A linear stage is sold without a motor, and this plate closes its drive end and carries whichever of two motors the user fits. Heights are from the base's underside, widths from its middle.

- Base end, 120 wide and 30 high: M8 threads 20 deep at ±15 and ±45, height 15; two 3 mm dowels standing 5 out at ±56.5, height 26.5.
- Screw axis at height 58. A 30 mm coupling starts 6 behind the base's end face.
- Stepper: 86 square, boss 73 across and 2 high, M5 on a 69.6 square.
- Servo: 60 square, pilot 50, M4 on a 70 circle.
- The motor shaft, up to 37 long, must end before the screw, which begins 32.5 behind the base's end face.
- Torque 4 N m. The plate must not touch the machine's bed.
- Room: 140 wide, 110 high. 600 a year.

Both motors must centre on one axis, so their seats are cut into the same face. A 73.1 mm circle and a 61 mm square form one recess 2.5 mm deep, with a 50 mm bore through its floor. The stepper's boss drops into the circle. The servo's flange sits 2.5 mm deep in the square, and its pilot enters the bore.

The plate is 6061-T6, milled from 12 mm bar and black anodised. At that thickness a 37 mm stepper shaft ends 25 mm behind the base's end face, 7.5 mm short of the screw. The M8 heads sink 8.5 mm, below the motor's face, and 3.5 mm remains under them.

The top edge is at 100 mm, because the stepper's upper threads lie at 92.8 mm. The lower edge starts at 0.5 mm, so it stays off the bed. Two slip-fit dowel holes put the bore on the screw's line.

CAD program (FreeCAD, mm):

```python
"""Motor plate."""

import math

import FreeCAD as App
import Part
from FreeCAD import Vector

AXIS_Z = 58  # height of the screw
EDGE = 0.5  # chamfer on plates and lead-in on bores
BREAK = 0.3  # lead-in on dowel holes
CLEAR = {3: 3.4, 4: 4.5, 5: 5.3, 6: 6.6, 8: 9}
DOWEL_D, DOWEL_L, DOWEL_IN = 3, 12, 7
DOWEL_OUT = DOWEL_L - DOWEL_IN
DOWEL_SLIP = 0.03
DOWEL_ROOM = 1.5  # depth past a dowel's end
BASE_W = 120
BASE_H = 30
CELL = 30  # pitch of the base's M8 threads
CELL_YS = [CELL * k for k in (-1.5, -0.5, 0.5, 1.5)]
CORE_THREAD = 8
DOWEL_INSET = 3.5
BASE_DOWELS = [(side * (BASE_W / 2 - DOWEL_INSET), BASE_H - DOWEL_INSET) for side in (-1, 1)]
PLATE_T, PLATE_R = 12, 2
MOTOR_PLATE_H = 100
PLATE_LIFT = 0.5  # the lower edges stay off the machine's bed
PLATE_CBORE = 14
PLATE_SINK = 8.5
PLATE_SCREWS = [(y, BASE_H / 2) for y in CELL_YS]
STEPPER_PILOT, STEPPER_HOLES, STEPPER_THREAD = 73.1, 69.6, 5  # NEMA 34, whose boss is 73 across and 2 high
SERVO_PILOT, SERVO_PCD, SERVO_THREAD = 50, 70, 4  # 60 mm servo flange
SERVO_SQUARE, SERVO_SQUARE_R, RECESS_DEEP = 61, 4.5, 2.5


def dowel_hole(d, depth):
    """The cutter for a dowel's hole with its lead-in, from z = 0 down."""
    length = depth + DOWEL_ROOM
    hole = Part.makeCylinder(d / 2, length - BREAK, Vector(0, 0, -length))
    return hole.fuse(Part.makeCone(d / 2, d / 2 + BREAK, BREAK, Vector(0, 0, -BREAK)))


def circles(part, diameter, z):
    """The round edges of that diameter in the plane z."""
    return [e for e in part.Edges if isinstance(e.Curve, Part.Circle) and abs(2 * e.Curve.Radius - diameter) < 1e-3 and abs(e.Curve.Center.z - z) < 1e-3]


def rims(part):
    """The outer edges of the lowest and the highest face."""
    faces = sorted(part.Faces, key=lambda f: f.CenterOfMass.z)
    return faces[0].OuterWire.Edges + faces[-1].OuterWire.Edges


def rounded_box(width, height, thickness, radius, corner):
    """A box with rounded upright edges."""
    box = Part.makeBox(width, height, thickness, corner)
    return box.makeFillet(radius, [e for e in box.Edges if e.BoundBox.ZLength > thickness / 2])


def plate_blank(height):
    """The plate before its motor seats are cut. The face against the base lies on z = 0, the base's underside on y = 0. Two dowels put its bore on the screw's line."""
    dowel_room = dowel_hole(DOWEL_D + DOWEL_SLIP, DOWEL_OUT).rotated(Vector(0, 0, 0), Vector(1, 0, 0), 180)
    plate = rounded_box(BASE_W, height - PLATE_LIFT, PLATE_T, PLATE_R, Vector(-BASE_W / 2, PLATE_LIFT, 0))
    plate = plate.makeChamfer(EDGE, rims(plate))
    for x, y in PLATE_SCREWS:
        plate = plate.cut(Part.makeCylinder(CLEAR[CORE_THREAD] / 2, PLATE_T, Vector(x, y, 0)))
        plate = plate.cut(Part.makeCylinder(PLATE_CBORE / 2, PLATE_SINK, Vector(x, y, PLATE_T - PLATE_SINK)))
    for x, y in BASE_DOWELS:
        plate = plate.cut(dowel_room.translated(Vector(x, y, 0)))
    return plate


plate = plate_blank(MOTOR_PLATE_H)

floor = PLATE_T - RECESS_DEEP
pilot = Part.makeCylinder(STEPPER_PILOT / 2, RECESS_DEEP, Vector(0, AXIS_Z, floor))
pilot = pilot.rotated(Vector(0, AXIS_Z, 0), Vector(0, 0, 1), 45)  # the seam falls inside the square's corner
square = rounded_box(SERVO_SQUARE, SERVO_SQUARE, RECESS_DEEP, SERVO_SQUARE_R, Vector(-SERVO_SQUARE / 2, AXIS_Z - SERVO_SQUARE / 2, floor))
plate = plate.cut(pilot.fuse(square).removeSplitter())

plate = plate.cut(Part.makeCylinder(SERVO_PILOT / 2, PLATE_T, Vector(0, AXIS_Z, 0)))
servo = SERVO_PCD / 2 * math.sqrt(0.5)
stepper = STEPPER_HOLES / 2
for offset, thread in ((servo, SERVO_THREAD), (stepper, STEPPER_THREAD)):
    for i in (-1, 1):
        for j in (-1, 1):
            plate = plate.cut(Part.makeCylinder(thread / 2, PLATE_T, Vector(i * offset, AXIS_Z + j * offset, 0)))
plate = plate.removeSplitter()
plate = plate.makeChamfer(EDGE, circles(plate, SERVO_PILOT, 0) + circles(plate, SERVO_PILOT, floor))

result = plate
Part.show(result)
```
